Design the driven pulley for a hollow reducer in a robot's elbow. Datum is the reducer's face; all distances run backward from it.

The reducer's input shaft is 25 mm outside and 19 inside and ends at 20 mm. At 16 mm it has two flats, 90° apart, 12 mm from the axis and 6 wide. There is no thread in its end, because a cable tube of 17.5 mm diameter passes through shaft and pulley and turns at another speed.

The belt is HTD 3M, 6 mm wide, and runs from 26.7 to 32.7 mm. The motor's pulley has 24 teeth and a flange on the rear side only; we want a reduction of about 1.4. The belt is put on from behind, with your pulley already fixed.

Input torque peaks at 1.2 N m, at up to 4,080 rpm. Annual need: 400.

With 34 teeth the ratio is 1.42. The belt runs behind the shaft's end, so the pulley is a stepped sleeve: a hub that grips the shaft, and a toothed part that overhangs it.

The hub slides 8 mm on to the shaft, up to a shoulder at its end. Since the middle must stay open, two M3 set screws at right angles press on the flats. At peak torque they hold 1.2 / 0.012 = 100 N between them. The hub's wall is 5.5 mm, all of it thread.

The hub is 36 mm across, more than the belt's back at 34.1, so its end is the front flange. The rear stays open for the belt, and the motor's pulley guards that side. The toothed part is 8 mm wide with its relief, and 31.7 over the tips. Its 19.5 mm bore leaves 1 mm round the cable tube.

It is turned from 7075-T6, and its grooves are milled. A mill can't end them square against the hub: a cutter as wide as the groove, 2.5 mm at the tips, leaves a round end 1.25 mm long, and the belt starts 0.7 mm from the hub, so 0.55 mm of it would ride on those ends. The cutter therefore runs out into a relief beside the hub, 1.3 mm wide and turned down to 29 mm diameter, just below the grooves' roots. That leaves 6.7 mm of teeth, and the belt keeps 5.4 of its 6 mm on them.

CAD program (CadQuery, mm):

```python
"""J4 pulley. z = 0 is the reducer's face and +Z points forward, so the brief's distances are negative here."""

import math
import cadquery as cq

LEAD_IN = 0.5

SERVO_100_COLLAR_END = 9.5
HAT_17_SHAFT, HAT_17_SHAFT_START = 25, -20
BELT_J4_PITCH, BELT_J4_LINE, BELT_J4_DEPTH = 3, 0.38, 1.28
BELT_J4_ROOT, BELT_J4_TIP, BELT_J4_FLANK = 0.91, 0.3, 9
TEETH_J4 = 34
TIP_RADIUS = TEETH_J4 * BELT_J4_PITCH / (2 * math.pi) - BELT_J4_LINE

SMALL_PLATE_THICK = 3
SMALL_PULLEY_WIDE = 8
ELBOW_STEP = 65
J4_RING_X = 106
J4_PULLEY_END = ELBOW_STEP - SMALL_PLATE_THICK + SERVO_100_COLLAR_END + 0.5 - J4_RING_X
J4_PULLEY_HUB, J4_PULLEY_GRIP = 36, 8
J4_RELIEF_WIDE, J4_RELIEF_D = 1.3, 29  # beside the hub, just below the grooves' roots: their cutter runs out there
J4_PULLEY_PROFILE = [(9.75, J4_PULLEY_END), (TIP_RADIUS, J4_PULLEY_END), (TIP_RADIUS, J4_PULLEY_END + SMALL_PULLEY_WIDE - J4_RELIEF_WIDE),
                     (J4_RELIEF_D / 2, J4_PULLEY_END + SMALL_PULLEY_WIDE - J4_RELIEF_WIDE), (J4_RELIEF_D / 2, J4_PULLEY_END + SMALL_PULLEY_WIDE),
                     (J4_PULLEY_HUB / 2, J4_PULLEY_END + SMALL_PULLEY_WIDE), (J4_PULLEY_HUB / 2, HAT_17_SHAFT_START + J4_PULLEY_GRIP),
                     (HAT_17_SHAFT / 2, HAT_17_SHAFT_START + J4_PULLEY_GRIP), (HAT_17_SHAFT / 2, HAT_17_SHAFT_START), (9.75, HAT_17_SHAFT_START)]
J4_SET_SCREW_Z = HAT_17_SHAFT_START + J4_PULLEY_GRIP / 2
J4_SET_SCREW_D = 3


def groove_side():
    """Half a groove that opens toward +X: where its root's arc ends, where its flank ends, the middle of its tip's arc, and where that meets the rim."""
    angle = math.radians(BELT_J4_FLANK)
    flank = cq.Vector(math.cos(angle), math.sin(angle), 0)
    aside = cq.Vector(-math.sin(angle), math.cos(angle), 0)
    root = cq.Vector(TIP_RADIUS - BELT_J4_DEPTH + BELT_J4_ROOT, 0, 0)
    foot = root + aside * (BELT_J4_ROOT + BELT_J4_TIP)
    length = math.sqrt((TIP_RADIUS - BELT_J4_TIP) ** 2 - foot.cross(flank).Length ** 2) - foot.dot(flank)
    tip = foot + flank * length
    middle = tip + (tip.normalized() - aside).normalized() * BELT_J4_TIP
    return root + aside * BELT_J4_ROOT, tip - aside * BELT_J4_TIP, middle, tip.normalized() * TIP_RADIUS


def grooves(start, end):
    """HTD grooves round a pulley."""
    low, high, middle, rim = groove_side()
    gap = (
        cq.Workplane("XY", origin=(0, 0, start))
        .moveTo(low.x, -low.y)
        .threePointArc((TIP_RADIUS - BELT_J4_DEPTH, 0), (low.x, low.y))
        .lineTo(high.x, high.y)
        .threePointArc((middle.x, middle.y), (rim.x, rim.y))
        .lineTo(rim.x + 1, rim.y)
        .lineTo(rim.x + 1, -rim.y)
        .lineTo(rim.x, -rim.y)
        .threePointArc((middle.x, -middle.y), (high.x, -high.y))
        .close()
        .extrude(end - start)
        .val()
    )
    return cq.Workplane("XY").polarArray(0, 0, 360, TEETH_J4).eachpoint(lambda place: gap.moved(place))


pulley = (
    cq.Workplane("XZ")
    .polyline(J4_PULLEY_PROFILE)
    .close()
    .revolve(360, (0, 0, 0), (0, 1, 0))
    .faces(">Z")
    .edges()
    .chamfer(LEAD_IN)
    .faces("<Z")
    .edges(cq.selectors.RadiusNthSelector(0))
    .chamfer(LEAD_IN)
)
pulley = pulley.cut(grooves(J4_PULLEY_END, J4_PULLEY_END + SMALL_PULLEY_WIDE))

# set screws, toward +X and +Y
for plane, reach in (("YZ", J4_PULLEY_HUB), ("XZ", -J4_PULLEY_HUB)):
    pulley = pulley.cut(cq.Workplane(plane, origin=(0, 0, J4_SET_SCREW_Z)).circle(J4_SET_SCREW_D / 2).extrude(reach))

result = pulley
```
